- Joins a firefighting robot's rear guard to its hull. The guard must come off with spanners before steep ramps.
- Datum: centre of the hull's rounded rear end (radius 112 mm); backward and up are positive.
- Guard: a mild steel channel, open toward the hull. Inside faces: back at 263.6, lower flange at −86.6, upper at 70.6; inside bends 8 mm.
- Hull lug, flat against this part: two M8 bolts at 135 back, 22 up and 28 down.
- On one side only, a water strainer hangs from two M6 button-head screws, at 160 and 180 back, 38 up. Three hoses and a cable tie it to the rest of the robot. A track runs close in front of it. A grab bar joins the hull's two lugs, at 140 back, 102 up.
- Load: when the guard grounds, 1.0 kN upward on each side, 270 back.
- Wet, gritty, scraped.
- Two per robot, 40 a year.

Grounding is the hard case. 1.0 kN acts 135 mm behind the bolts, and they stand 50 mm apart, so each takes 2.7 kN. In 6.35 mm plate that presses on the hole with 2,700 / (8 × 6.35) = 53 MPa, modest for S235. Mild steel also welds to the channel and bears scraping.

The plate fills the channel from flange to flange and up to its back, so it can be welded along three edges and keeps the flanges from folding. Its two rear corners are cut off by 9 mm to clear the 8 mm bends.

The front edge stops at 116 mm, 4 mm clear of the hull's round end, so the guard can be drawn straight back once the bolts are out. The strainer's two screws must come out first, so that it stays behind on its hoses and cable. It must then be tied to the grab bar before the robot drives, or it can swing into the track. As fitted, these screws miss the need for spanners alone: their button heads take a 4 mm hexagon key. Hexagon-head M6 screws of the same length must replace them. The upper front corner is cut away at a slope.

It is laser-cut flat, with all four holes. Both sides get the strainer's holes, so there is one piece to stock.

The part in CadQuery (millimetres):

```python
"""Cheek. Carries the rear frame. x runs backward from the middle of the round end."""

import cadquery as cq

FLAT = 6.35
SKIN = FLAT  # thickness of the guard's channel
CLEAR = {3: 3.4, 4: 4.5, 5: 5.5, 6: 6.6, 8: 9, 10: 11}
HULL_X = 340
HULL_Z = 178
WALL_R = 8
LUG_BOLTS = [(135, 22), (135, -28)]
GUARD_BACK = 610
GUARD_LOW = 85
GUARD_HIGH = 255
CHEEK_X = 456
STRAINER_X = 510
STRAINER_Z = 216
SIDES = (-1, 1)

SKIN_R = WALL_R
STRAINER_HOLES = [(STRAINER_X - HULL_X + s * 10, STRAINER_Z - HULL_Z) for s in SIDES]

front, back = CHEEK_X - HULL_X, GUARD_BACK - HULL_X - SKIN
low, high, nick = GUARD_LOW + SKIN - HULL_Z, GUARD_HIGH - SKIN - HULL_Z, SKIN_R + 1
cheek = (
    cq.Workplane("XY")
    .polyline([
        (front, low),
        (back - nick, low),
        (back, low + nick),
        (back, high - nick),
        (back - nick, high),
        (front + 45, high),
        (front, 38),
    ])
    .close()
    .extrude(FLAT)
    .faces(">Z")
    .workplane(origin=(0, 0, FLAT))
    .pushPoints(LUG_BOLTS)
    .hole(CLEAR[8])
    .pushPoints(STRAINER_HOLES)
    .hole(CLEAR[6])
)

result = cheek
```
